In a twin-piston sludge pump, a swinging tube joins each cylinder in turn to the outlet. From the swing axis and the inlet face, the inlet is a 190 mm hole centred 230 mm off the axis, in a steel plate that the tube joins. The outlet is a 92 mm bore on the axis, 472 mm on, against a 118 mm steel journal.

The tube swings 34.4° to each side of straight down, 23 times a minute, in a bowl of 335 mm radius centred 60 mm below the axis. A 63.5 mm agitator shaft crosses 20 mm above the axis, 152 mm from the inlet face. Its paddles sweep a 98 mm radius, beyond 195 mm to either side. Stones 20 mm thick must pass all round. The sludge is gritty and at 45 bar, and the outlet bearing pushes sideways with 57 kN, 43 mm past the outlet face. 40 a year.

The passage has to shift by 230 mm and shrink from 190 to 92 mm within 472 mm. Pipe bends don't do that, and welded segments would put seams in the path of the grit. I cast it in steel, in sand. The tube is symmetrical about the plane through both its ends' centres, so the mould parts there, and one core forms the passage.

The centre line is a smooth half wave that leaves both ends square to the axis. Measured parallel to the ends, the wall falls from 24 mm at the inlet to 14 mm at the outlet, since the bending load grows toward the inlet. At mid-length the moment is 57 kN × 0.28 m = 16 kN·m. The slanted section there has about 218 cm³, so it carries roughly 73 MPa.

With the weld grooves filled flush, the outside is 238 mm at the inlet and 120 mm at the outlet. The inlet end passes the bowl's wall with 32 mm to spare, enough for a 20 mm stone. Both joints carry 45 bar and the bending, so they must be welded right through, but from outside a weld between square edges fuses only a few of the 24 mm at the inlet and the 14 mm at the outlet. So both ends have a 45° bevel round the outside, 22 mm deep at the inlet and 12 mm at the outlet, which leaves 2 mm of flat at the bore for the first run to melt through.

The model, in CadQuery:

```python
"""S-tube."""

from math import cos, hypot, pi
import cadquery as cq

T38 = 38.1
BORE_Y = 130
BORE_Z = 380
VALVE_Z = 570
SWING_R = hypot(BORE_Y, VALVE_Z - BORE_Z)
S_ARM_X = -660
S_END_X = -150
S_INLET, S_OUTLET, S_WALLS = 190, 92, (24, 14)  # the wall tapers from inlet to outlet
S_START_X = S_ARM_X + T38
ROOT_FACE = 2  # the flat that the welding bevels leave round the bore


def s_section(share, walls):
    """The y of the S-tube's middle, and its radius, at that share of its length."""
    inlet, outlet = S_INLET / 2 + walls[0], S_OUTLET / 2 + walls[1]
    return -SWING_R * (1 + cos(pi * share)) / 2, inlet + (outlet - inlet) * share


def s_curve(walls=(0, 0)):
    """The S-tube's passage, or with walls its outside, along z."""
    length, rows = S_END_X - S_START_X, []
    for i in range(9):
        y, radius = s_section(i / 8, walls)
        rows.append(cq.Wire.makeCircle(radius, cq.Vector(0, y, i / 8 * length), cq.Vector(0, 0, 1)))
    return cq.Workplane(obj=cq.Solid.makeLoft(rows))


def weld_bevel(bore):
    """What a bevel of 45 degrees takes off the outside of an end at z = 0, so that its weld goes right through."""
    root = bore / 2 + ROOT_FACE
    return (
        cq.Workplane("XZ")
        .polyline([(root, 0), (root + 25, 0), (root + 25, 25)])
        .close()
        .revolve(360, (0, 0, 0), (0, 1, 0))
    )


inlet_bevel = weld_bevel(S_INLET).translate((0, -SWING_R, 0))
outlet_bevel = (
    weld_bevel(S_OUTLET)
    .rotate((0, 0, 0), (1, 0, 0), 180)
    .translate((0, 0, S_END_X - S_START_X))
)

result = s_curve(S_WALLS).cut(s_curve()).cut(inlet_bevel).cut(outlet_bevel)
```
